The switchgear of a granulator sits in a dust-tight box in the machine's side. This part is the box's body: back, two sides and their front edges. A separate roof and floor close it at 185 above and below its centre.

- It hangs on a wall by four M6 studs, ±112 across and ±146 up, on spacers of 10.
- The outer face of its door is 225 from that wall. The door is 1.5 sheet, 360 wide, with edges turned back by 15. Inside it is a foam gasket 6 thick and 12 wide, to be squeezed by a third; its upright runs are centred about 159 from the middle.
- A loaded mounting plate, 304 x 314, goes in from the front. It hangs on four M6 studs, which are welded to the box's back after bending, ±140 across and ±146 up.
- Two hinges are screwed to one side with M4 screws.
- The cabinet's cut-out leaves 185 to the front side and 194 to the rear side.
- Vibration, plastic dust; 150 yearly.

The gasket needs a continuous lip to press on. Lips on all four sides can't be folded from one sheet, so this body is a wrap with six bends: back, sides, front returns and the two upright lips. Roof and floor bring the other two.

It is DC01, 1.5 thick, laser-cut and bent, 360 wide and 367 tall. The front returns stop 16 behind the door's face, 1 clear of its turned edges. The lips go on to 5.5 behind it. The gasket would reach to 7.5 there, so it is squeezed by 2 of its 6.

Between the lips are 316, so the 304 mounting plate passes with 6 on each side.

At top and bottom the lips are cut away with their bends, 20.5 from each end, to make room for the rims of roof and floor. The returns run on there, 19 wide.

Four holes of 6.6 in the back take the wall's studs. Four of 6 in one side take M4 weld nuts for the hinges, as 1.5 sheet is too thin to tap.

CAD program (FreeCAD, mm):

```python
"""Control box: x across, y up, z out of its door. The origin is at the box's centre, in the door's outer face; UP below is along z, toward the door."""

import math

import FreeCAD as App
import Part
from FreeCAD import Vector

UP = Vector(0, 0, 1)
RIGHT = Vector(1, 0, 0)
BACK = Vector(0, 1, 0)
SIDES = (-1, 1)
CLEAR = {4: 4.5, 5: 5.5, 6: 6.6, 8: 9, 10: 11, 12: 13.5, 16: 17.5}  # ISO 273 clearance holes
NUT_HOLE = {4: 6, 5: 7, 6: 8, 8: 10.5, 10: 12.5}  # DIN 929: holes for the pilots


def outline(points):
    """A face in (x, z) through corners (u, v) or (u, v, radius)."""
    corners = [Vector(p[0], 0, p[1]) for p in points]
    bends = []
    for i, (point, corner) in enumerate(zip(points, corners)):
        if len(point) == 3:
            radius = point[2]
            a = (corners[i - 1] - corner).normalize()
            b = (corners[(i + 1) % len(corners)] - corner).normalize()
            half = a.getAngle(b) / 2
            start = corner + a * (radius / math.tan(half))
            middle = corner + (a + b).normalize() * (radius / math.sin(half) - radius)
            end = corner + b * (radius / math.tan(half))
            bends.append((start, middle, end))
        else:
            bends.append((corner,))
    edges = []
    for bend, following in zip(bends, bends[1:] + bends[:1]):
        if len(bend) == 3:
            edges.append(Part.Arc(*bend).toShape())
        edges.append(Part.makeLine(bend[-1], following[0]))
    return Part.Face(Part.Wire(edges))


def folded(points, t):
    """The section of bent sheet: the points run along one face, and the metal lies to their left."""
    ways = [(Vector(*b) - Vector(*a)).normalize() for a, b in zip(points, points[1:])]
    near, far = [], []
    for point, a, b in zip(points, ways[:1] + ways, ways + ways[-1:]):
        other = Vector(*point) + UP.cross(a + b) * (t / (1 + a.dot(b)))
        turn = a.cross(b).z
        radii = ((), ()) if abs(turn) < 1e-6 else ((2 * t,), (t,))[::1 if turn > 0 else -1]
        near.append((*point, *radii[0]))
        far.append((other.x, other.y, *radii[1]))
    return outline(near + far[::-1])


def extrude_y(face, y0, y1):
    """A face in (x, z), from y0 to y1."""
    return face.translated(BACK * y0).extrude(BACK * (y1 - y0))


def block(x0, x1, y0, y1, z0, z1):
    corner = Vector(min(x0, x1), min(y0, y1), min(z0, z1))
    return Part.makeBox(abs(x1 - x0), abs(y1 - y0), abs(z1 - z0), corner)


def drill(shape, places, d, depth, way):
    return shape.cut([Part.makeCylinder(d / 2, depth, place, way) for place in places])


BAY = 240  # from the machine's middle to the near face of the wall that carries the box on its other face
WALL = 3
PANEL_X = 468
BOX_U = 180
BOX_V = 185
BOX_SHEET = 1.5
BOX_RIM = 22
PANEL_EDGE = 15
SPACER = 10
BOX_BACK, BOX_FRONT = BAY + WALL + SPACER - PANEL_X, -PANEL_EDGE - 1
GASKET = 6
LIP_U, LIP_V, LIP_Z = BOX_U - BOX_RIM, BOX_V - BOX_RIM, -BOX_SHEET - GASKET * 2 / 3
LIP_ROOT = LIP_U + 2 * BOX_SHEET
BOX_SIDE = [(BOX_U, BOX_BACK), (BOX_U, BOX_FRONT), (LIP_U + BOX_SHEET, BOX_FRONT), (LIP_U + BOX_SHEET, LIP_Z)]
BOX_FOLD = [(side * u, z) for side in SIDES for u, z in BOX_SIDE[::side]]
PANEL_PIVOT = (BOX_U + 6, -12)
PANEL_HINGES = [Vector(PANEL_PIVOT[0], v, PANEL_PIVOT[1]) for v in (-125, 125)]
LEAF_U = BOX_U - PANEL_PIVOT[0]
BOX_LEAF_HOLES = [Vector(LEAF_U, -v, -13) for v in (28, 42)]
BOX_HOLES = [Vector(u * 112, v * 146, BOX_BACK + BOX_SHEET) for u in SIDES for v in SIDES]
WELD_NUTS = [hinge + hole - RIGHT * BOX_SHEET for hole in BOX_LEAF_HOLES for hinge in PANEL_HINGES]

part = extrude_y(folded(BOX_FOLD, BOX_SHEET), BOX_SHEET - BOX_V, BOX_V - BOX_SHEET)
for side in SIDES:  # room for the rims of roof and floor
    part = part.cut(block(-LIP_ROOT, LIP_ROOT, side * LIP_V, side * BOX_V, BOX_FRONT - BOX_RIM, 0))
part = drill(part, BOX_HOLES, CLEAR[6], BOX_SHEET, -UP)
part = drill(part, WELD_NUTS, NUT_HOLE[4], BOX_SHEET, RIGHT)

result = part
Part.show(result)
```
